Two ladder-shaped hangers carry a feed mixing wagon under its rail. This part ties a hanger's two upright bars together, three to a hanger.

- The bars are 50 mm wide and 15 mm thick. Their flat inner faces stand 65 mm apart, parallel.
- When the loaded wagon sways to its stop, a side force of 1.3 kN acts at the hanger's head. The bars then try to slide past each other, and the worst-placed tie carries about 3.5 kN across its middle.
- It may not stand out beyond the bars' 50 mm width, where cables run.
- It is painted together with the hanger, and washed down with it.
- Yearly need: 360.

The tie works in bending, not in tension: 3.5 kN across the middle, with half the 65 mm gap as lever, makes 114 Nm at each bar. A 20 mm square bar has a section modulus of 1,333 mm³, so the stress is about 86 MPa. Mild steel S235 is enough.

Square bar is sawn to 65 mm and needs nothing else. Its ends lie flat on the bars and can be welded all round, and 15 mm of bar stays free on either side for the weld and the torch. With no holes and no handed side, one piece serves all six places and cannot be put in the wrong way.

The part in CadQuery (millimetres):

```python
"""Hanger rung."""

import cadquery as cq

HANGER_W = 95
BAR_T = 15
HANGER_GAP = HANGER_W - 2 * BAR_T
RUNG = 20

result = cq.Workplane("XY").box(RUNG, RUNG, HANGER_GAP)
```
